Inside a hardened, finished measuring ball, a reflective disc has to sit at the exact centre. This part carries the disc. Heights are from the ball's centre.

- It goes into a blind bore 20.6 mm across, floor at -7.62 mm. The floor is flat between 16 and 20 mm across, with a corner radius outside that.
- The bore opens into a channel whose floor is at -1.27 mm and 12.7 mm wide. The channel's 45° walls rise to about 9 mm above the ball's centre; the bore cuts into them, so they stand on two sides of it. That steel is too hard to cut.
- The disc is 6.35 mm across and 0.127 mm thick. Its upper face must lie at -0.006 mm, within 0.006. The bore's depth is not held that closely.
- A black ring, 9 mm across with a 5.08 mm opening, sticks flat over the disc's rim and the surface around it.
- The ball's diameter has only 0.013 mm of tolerance and must not be strained.
- It must look black in flash pictures. Indoor use.
- 400 a year.

Since the bore cannot set the height, the disc's seat has to be cut after this part is fixed in the ball. That calls for soft steel: 11SMnPb30, turned from bar and blackened, with its top finished in place.

A press fit would swell the ball, so the body is 20.5 mm across and bedded in epoxy, 0.05 mm a side. A 20° lead, 1 mm long, narrows the underside to 19.8 mm, which clears the bore's corner radius. The body is 6.35 mm high, flush with the channel's floor.

A pedestal 9.6 mm across stands 1.26 mm above that floor, so the finishing tool passes clear over it. The channel's walls stand higher than the pedestal, so the tool must reach down between them and keep within the 5.5 mm from pedestal to bore wall, or it meets hard steel. Its 0.25 mm chamfer leaves a flat of 9.1 mm, cut bare; the 9 mm ring hides all but 0.05 mm a side. The pocket, 6.7 mm across and 0.127 mm deep, sinks the disc flush so that the ring lies flat, with a bare rim 1.15 mm wide to stick to.

The part in CadQuery (millimetres):

```python
"""Insert. Origin in the middle of the face that bottoms in the bore."""

from math import radians, tan
import cadquery as cq

FLOOR_Z = -1.27  # the channel's floor, from the ball's centre
BORE_D = 20.6
MASK_T = 0.025  # .001 inch with its adhesive
DOT_Z = -MASK_T / 4  # from a slant the dot appears halfway up the mask: that point and the film's face straddle the centre
FILM_T = 0.127
INSERT_H = 6.35
BOND_LINE = 0.05  # epoxy rises through it from the bore's floor, drives the air out and seals the seam
INSERT_D = BORE_D - 2 * BOND_LINE
INSERT_Z = FLOOR_Z - INSERT_H
SEAM = 0.15
LEAD_L, LEAD_ANGLE = 1, 20
LEAD = LEAD_L * tan(radians(LEAD_ANGLE))
PEDESTAL_D, PEDESTAL_CHAMFER = 9.6, 0.25
PEDESTAL_TOP = DOT_Z - INSERT_Z
NECK_H, NECK_R = 0.6, 0.25  # a 45 degree undercut at the pedestal's foot
POCKET_D = 6.7  # sinks the film flush, so that the mask lies flat on film and pedestal

r, pedestal_r = INSERT_D / 2, PEDESTAL_D / 2
root = (pedestal_r - NECK_H, INSERT_H)
section = (
    cq.Sketch()
    .polygon([(0, 0), (r - LEAD, 0), (r, LEAD_L), (r, INSERT_H - SEAM), (r - SEAM, INSERT_H), root,
              (pedestal_r, INSERT_H + NECK_H), (pedestal_r, PEDESTAL_TOP), (0, PEDESTAL_TOP), (0, 0)])
    .vertices(cq.selectors.NearestToPointSelector((*root, 0)))
    .fillet(NECK_R)
    .reset()
)

result = (
    cq.Workplane("XZ")
    .placeSketch(section)
    .revolve(360, (0, 0, 0), (0, 1, 0))
    .faces(">Z").edges().chamfer(PEDESTAL_CHAMFER)
    .faces(">Z").workplane(origin=(0, 0, PEDESTAL_TOP))
    .hole(POCKET_D, FILM_T)
)
```
